Cables climb through the middle of the robot's turning joint, which is full of oil. We need the standpipe that keeps the two apart, 400 a year.

Heights are from the floor of its seat in the base. The seat is 130 mm across and 5 mm deep, over a 104 mm opening. A 4 mm pin, 58 mm off the axis, stands 2.5 mm out of that floor. The reducer's face closes the seat at 5 mm, with an O-ring between 119 and 127 mm diameter. A gear with a 113 mm bore spins round the tube up to 210 mm.

An oil seal for a 110 mm shaft sits at 212 to 224 mm and a dust seal at 235 to 241 mm; the casting ends at 242. The oil seal is lowered over the tube blind, with the column. The seals swivel ±185° at up to 105°/s. A 35 mm bundle passes inside, and 28 mm plugs must pass beside it.

The tube has to be a seal track, a cable duct and an O-ring face at once. I turn it from C45 hollow bar with a 100 mm bore, which stays as drawn and lets a plug pass the bundle.

The seals swivel on the same short band for years, so the top 52 mm is hardened and plunge-ground to 110 mm. The wheel's lower edge is set at 203 mm, so the body below stays as turned, at 110.4 mm, which still leaves 1.3 mm to the spinning gear.

The oil seal comes down blind, so the top tapers by 3 mm a side over 8 mm; a plain edge would cut or fold the lip. The tube is 255 mm long and stands 13 mm above the casting.

At the foot, a collar 129.9 mm across and 4.9 mm thick drops into the seat, and the O-ring presses on its upper face. A blind hole, 4.2 mm across and 3 mm deep, takes the pin, so seal drag can't turn the tube.

The model, in CadQuery:

```python
"""A1 guard tube."""

import cadquery as cq

SPIGOT_PLAY = 0.1
TUBES = {"A1": (110, 100, 255), "A6": (70, 60, 173)}  # cable guard: outside, bore, length
TUBE_COLLAR = (20, 5)  # more on the diameter, depth of its seat; the O-ring in the reducer's face seals it
TUBE_DOWEL, TUBE_DOWEL_PROUD = (4, 8), 2.5  # keeps the collar from turning in its seat
TUBE_TRACK, TRACK_STOCK = 52, 0.2  # the seals' track is hardened and plunge-ground: its length from the top, and what comes off a side
TUBE_LEAD_IN = {"A1": (3, 8), "A6": (2.2, 6)}  # DIN 3760: a side, length
DRIVE_SLOT = (10, 3)  # width and depth of a slot across the top that only the A6 tube has


def tube_dowel_at(axis):
    return (TUBES[axis][1] / 2 + 8, 0)


def collar_hole(axis):
    return (
        cq.Workplane("XY")
        .pushPoints([tube_dowel_at(axis)])
        .circle((TUBE_DOWEL[0] + 0.2) / 2)
        .extrude(TUBE_DOWEL_PROUD + 0.5)
    )


def guard_tube_section(axis):
    """Points (radius, z), to be revolved about z."""
    (d, bore, length), (more, t), (lead, long) = TUBES[axis], TUBE_COLLAR, TUBE_LEAD_IN[axis]
    a, b, c, track = bore / 2, d / 2, (d + more - SPIGOT_PLAY) / 2, length - TUBE_TRACK
    outside = [(b + TRACK_STOCK, t - 0.1), (b + TRACK_STOCK, track), (b, track), (b, length - long), (b - lead, length)]
    return [(a + 1, 0), (c - 0.5, 0), (c, 0.5), (c, t - 0.1), *outside, (a + 1, length), (a, length - 1), (a, 1)]


axis = "A1"

(d, _, length), (width, deep) = TUBES[axis], DRIVE_SLOT
part = (
    cq.Workplane("XZ")
    .polyline(guard_tube_section(axis))
    .close()
    .revolve(360, (0, 0, 0), (0, 1, 0))
    .cut(collar_hole(axis))
)
if axis == "A6":
    part = part.cut(cq.Workplane("XY", origin=(0, 0, length - deep)).rect(2 * d, width).extrude(deep))

result = part
```
